The funnel's stopcock needs its turning member, 3,000 a year. Take x along the barrel, with zero at the ports.

The barrel's ground seat tapers 1:10 on the diameter. It is 12 mm at x = 0 and runs from x = -15 (10.5 mm) to x = 15 (13.5 mm). Upright 3 mm ports meet it at x = 0, and the flow bore is 2 mm. The member goes in from the large end.

A spring sits between the barrel's small end and a face you provide at x = -18, and pushes that face away from the barrel with 5 N. The spring has an 8.2 mm slot and stops against a 7.4 mm diameter beside the barrel.

Finger and thumb turn it against up to 80 N mm, and must see whether it is open. A receiver's rim may stand 20 mm below the axis. It meets solvents, acids and 121 °C steam.

Borosilicate glass 3.3 suits the liquids and the steam. The piece is pressed solid with its handle, then annealed. The bore is diamond-drilled, the cone and groove are ground, and the cone is lapped.

The cone runs 3 mm past the barrel's large mouth. At the small end a groove from x = -18 to -14 gives the spring its face and its 7.4 mm root. The root's 1 mm run-out radius lies inside the barrel, so the spring rests on a plain cylinder. The groove's lips are rounded by 0.3 mm.

The handle is 35 mm long, so 80 N mm takes about 2.3 N at each finger, and it stays 2.5 mm clear of a receiver's rim. It lies in line with the bore: upright means open. It is equal on both sides of the axis, so its weight does not turn the cock. Its middle swells to 10.4 by 13 mm where the shank joins, with a 1.5 mm blend.

The model, in build123d:

```python
"""Plug. Ground cone with a T-handle; the bore lies in line with the handle."""

from build123d import *

TAPER = 1 / 10  # on the diameter
PLUG_D = 12  # at the bore
BORE_D = 2
BARREL_L = 30
END = BARREL_L / 2
CLIP_SPAN = 3
TAIL_X, SHOULDER_X, HANDLE_X = -21.5, 18, 27.6
GROOVE_X = -END - CLIP_SPAN  # the flank that the clip presses on
GROOVE_D, GROOVE_END = 7.4, -END + 1  # it runs out inside the barrel
ROOT_R, RUN_OUT_R, LIP_R = 0.5, 1, 0.3
SHANK_D = 11.8
HANDLE_L, HANDLE_W, HANDLE_BLEND = 35, 10.4, 1.5
WING_END_W, WING_END_R = 4.8, 3
HANDLE_T = 13


def plug_r(x):
    return (PLUG_D + TAPER * x) / 2


TAIL = [(plug_r(TAIL_X), TAIL_X, 1)]
GROOVE = [
    (plug_r(GROOVE_X), GROOVE_X, LIP_R), (GROOVE_D / 2, GROOVE_X, ROOT_R),
    (GROOVE_D / 2, GROOVE_END, RUN_OUT_R), (plug_r(GROOVE_END), GROOVE_END, LIP_R),
]
PLUG_CONE = TAIL + GROOVE + [(plug_r(SHOULDER_X), SHOULDER_X)]
SHANK = [(SHANK_D / 2, SHOULDER_X + 0.6, 0.8), (SHANK_D / 2, HANDLE_X)]
ABOUT_X = Plane((0, 0, 0), x_dir=(0, 1, 0), z_dir=(0, 0, -1))


def half_section(rows):
    """The face between a half outline and its axis."""
    with BuildSketch() as half:
        Polygon((0, rows[0][1]), *[row[:2] for row in rows], (0, rows[-1][1]), align=None)
        for r, along, radius in (row for row in rows if len(row) == 3):
            fillet(half.vertices().sort_by_distance((r, along))[0], radius)
    return half.face()


cone = PLUG_CONE
drilled = True

wing = HANDLE_L / 2
with BuildPart() as handle:
    with BuildSketch(Plane.XZ) as spindle:
        with BuildLine():
            side = ThreePointArc((WING_END_W / 2, -wing), (HANDLE_W / 2, 0), (WING_END_W / 2, wing))
            Polyline(side @ 1, (0, wing), (0, -wing), side @ 0)
        make_face()
        fillet(spindle.vertices().group_by(Axis.X)[-1], WING_END_R)
    revolve(axis=Axis.Z)
    scale(by=(1, HANDLE_T / HANDLE_W, 1))
with BuildPart() as plug:
    revolve(ABOUT_X * half_section(cone + SHANK), Axis.X)
    add(Pos(HANDLE_X, 0, 0) * handle.part)
    fillet(plug.edges(Select.NEW), HANDLE_BLEND)
    if drilled:
        Hole(BORE_D / 2)

result = plug.part
```
